Where a combine's swinging feeder meets the fixed threshing body, grain can fall through the gap. A rubber lip on the body closes it, but needs a surface on the feeder to bear on.

- Datum: the axis on which the feeder swings.
- The lip touches at a radius of 160.5 mm, behind the axis, from 19 to 23° below the horizontal.
- From its middle position the feeder swings 14° up and 15° down; the lip must never leave the surface.
- The feeder's side plates are 600 apart and carry the part.
- Crop comes up the feeder's floor, which ends 2.2 mm short of the part's top edge, and drops off behind it. The outer side sees crop above the lip and grit under it; the inner side faces the space beneath the floor.
- Quantity: 200 a year.

Only a surface rolled about the swing axis keeps the same distance to the lip at every height. So the part is a piece of a cylinder: inner radius 159 and 1.52 thick, which puts the outer face at 160.5, where the lip waits.

With the feeder in its middle position, the lip needs surface from 5° to 38° below the horizontal. The sheet runs from 2° to 40°, so 3° and 2° are left over at the ends of the swing. That covers errors in welding and in the lip's position.

It is mild steel, laser-cut as a plain rectangle and rolled once. It spans the full 600 and is welded to both side plates, which keep the thin sheet to its radius. The paint under the lip will wear away; the rubber is the softer part and the one to renew.

One leak is the floor's to close. The floor ends 2.2 short of the sheet's top edge, and a paddy grain is only about 2 thick, so some can slip down between them and out under the feeder. So the floor's designer is asked to run it 4 further up its slope, over that edge: the slot is then 1.5, too narrow for a grain, and the floor still ends within the radius of 160.5, so it clears the lip. The sheet suits the longer floor as it is.

CAD program (build123d, mm):

```python
"""Feeder apron."""

import math
from functools import cache
from build123d import *

def span(middle, size):
    return middle - size / 2, middle + size / 2


def polar(radius, degrees, centre=(0, 0)):
    return centre[0] + radius * math.cos(math.radians(degrees)), centre[1] + radius * math.sin(math.radians(degrees))


LIGHT = 1.52
ROTOR = (-460, 1760)
FEED = (2420, 1450)
APRON_R = 159
FEEDER_W = 600


def spot(axis, at, u, v):
    """The point (u, v) of the plane across an axis: (y, z) across x, (x, z) across y, (x, y) across z."""
    return Vector({"x": (at, u, v), "y": (u, at, v), "z": (u, v, at)}[axis])


def rolled(axis, ends, t, centre, radius, angles, tails=(0, 0)):
    """A sheet rolled anticlockwise to an inner radius between two angles, with a straight tail at each end."""
    at = lambda r, angle, run=0: spot(axis, min(ends), *polar(run, angle + 90, polar(r, angle, centre)))
    edges = [Edge.make_three_point_arc(*(at(r, a) for a in (angles[0], sum(angles) / 2, angles[1]))) for r in (radius, radius + t)]
    for angle, run in zip(angles, (-tails[0], tails[1])):
        points = [at(radius, angle), at(radius, angle, run), at(radius + t, angle, run), at(radius + t, angle)]
        edges += [Edge.make_line(a, b) for a, b in zip(points, points[1:]) if (a - b).length > 1e-6]
    extrude(Face(Wire(edges)), amount=abs(ends[1] - ends[0]), dir=spot(axis, 1, 0, 0))


@cache
def make_feeder_apron():
    """Rolled about the feeder's swing axis, so that the lip bears on it at every height of the feeder.

    The origin is not on that axis: it runs along x through y = 2420, z = 1450, and the part's middle is at x = -460.
    y points forward, z up.
    """
    with BuildPart() as piece:
        rolled("x", span(ROTOR[0], FEEDER_W), LIGHT, FEED, APRON_R, (182, 220))
    return piece.part


result = make_feeder_apron()
```
